- Holds a worm gear motor of 0.34 kg beside the clutch that it drives, in a parking barrier's sealed box.
- Datum: the motor shaft's axis at the gearbox's face. The shaft points to -x, +y is toward the clutch, z is up.
- Gearbox face: 12 mm boss round the shaft, M4 holes at y 9 and -31, z ±12.
- Support: three steel studs, 10 mm wide with M5 threads, their tops at z -23.5. Their x, y: -26, -22.5; -13, -39.5; -26, -56.5.
- Clutch axis: y 40.5, z 0. Its radius is 28.5 mm from x -34 to -12, and 21 mm from x -12 to -1. There a screw's head stands out to 25.3 mm; it turns from straight up, over the side away from the motor, to 8° past straight down.
- On the motor's shaft, a pinion of 15 mm radius starts at x -11, behind it a 9 mm hub.
- A lid lies at z 21.
- A control board, its underside level with the studs' tops, has its edge at x -35, along the whole bracket.
- Tooth force: up to 525 N at x -17. The gear mesh must be adjustable.
- 20,000 a year.

The gearbox's face is upright and the studs' tops are level, so one bent angle joins them. It is 2.5 mm S235, blanked and bent in a progressive die and zinc-plated. The inner bend radius is one thickness.

The upright carries the gearbox. It is 43.5 mm high and ends 1 mm below the lid. A 12.2 mm hole centres on the boss, so the four screws don't have to locate the motor.

The foot points to -x, under the pinion, and reaches 34 mm, far enough to cover all three studs and 1 mm short of the control board, of which the holes' play can take 0.4 mm. Its holes are 5.8 mm for M5 screws, and that play of 0.4 mm each way sets the mesh.

The angle is 82 mm wide. Toward the clutch it stops at y 16.5, which leaves 3 mm to the clutch's 21 mm radius. The screw's head on the clutch reaches 1.3 mm further than this edge, but turns only 8° past straight down to this side, and there stays 16 mm short of the edge. The free corners are rounded to 5 mm.

CAD program (OpenSCAD, mm):

```openscad
// Motor bracket. The origin lies under the motor's shaft, in the plane of its face.

$fn = 96;

AXIS_Z = 36;
BASE_T = 2.5;
MODULE = 1.5;
WHEEL_TEETH = 36;
PINION_TEETH = 18;
CENTRES = MODULE * (WHEEL_TEETH + PINION_TEETH) / 2;
MOTOR_X = 68;
GEARBOX = [40, 58, 30];
MOTOR_BOSS = 12;
MOTOR_HOLES = [for (x = [-12, 12], y = [9, -31]) [x, y]];
STUD = [10, 10];
MOUNT_T = 2.5;
MOUNT_Z = BASE_T + STUD[1];
MOUNT_Y = [-24, -106];
MOUNT_FOOT = 34;
MOUNT_HOLE = 5.8;  // the play of the holes sets the mesh
MOUNT_POSTS = [[42, -63], [55, -80], [42, -97]];

axis = AXIS_Z - MOUNT_Z;
top = axis + GEARBOX[0] / 2;
middle_y = (MOUNT_Y[0] + MOUNT_Y[1]) / 2 + CENTRES;
width = MOUNT_Y[0] - MOUNT_Y[1];
eps = 0.01;

function arc(centre, r, from, to, steps = $fn / 4) = [
    for (i = [0 : steps])
        let (a = from + (to - from) * i / steps)
        centre + r * [cos(a), sin(a)]
];

// The bent sheet
module sheet() {
    bend = [-2 * MOUNT_T, 2 * MOUNT_T];
    translate([0, MOUNT_Y[0] + CENTRES, 0])
        rotate([90, 0, 0])
            linear_extrude(width)
                polygon(concat(
                    [[-MOUNT_FOOT, 0]],
                    arc(bend, 2 * MOUNT_T, -90, 0),
                    [[0, top], [-MOUNT_T, top]],
                    arc(bend, MOUNT_T, 0, -90),
                    [[-MOUNT_FOOT, MOUNT_T]]
                ));
}

// The waste outside a rounded corner at the origin
module corner(r) {
    linear_extrude(MOUNT_T + 2 * eps)
        translate([-r, -r])
            difference() {
                square(r + eps);
                circle(r);
            }
}

// Its free corners
module free_corners() {
    translate([0, middle_y, 0])
        for (side = [0, 1])
            mirror([0, side, 0]) {
                translate([-MOUNT_FOOT, width / 2, -eps])
                    mirror([1, 0, 0])
                        corner(2 * MOUNT_T);
                translate([-MOUNT_T - eps, width / 2, top])
                    rotate([90, 0, 90])
                        corner(2 * MOUNT_T);
            }
}

// The motor's boss and screws
module motor_holes() {
    translate([-MOUNT_T - eps, 0, axis])
        rotate([90, 0, 90])
            linear_extrude(MOUNT_T + 2 * eps) {
                circle(MOTOR_BOSS / 2 + 0.1);
                for (p = MOTOR_HOLES)
                    translate([p[1], p[0]])
                        circle(d = 4.5);
            }
}

// The posts under the foot
module post_holes() {
    for (p = MOUNT_POSTS)
        translate([p[0] - MOTOR_X, p[1] + CENTRES, -eps])
            cylinder(h = MOUNT_T + 2 * eps, d = MOUNT_HOLE);
}

difference() {
    sheet();
    free_corners();
    motor_holes();
    post_holes();
}
```
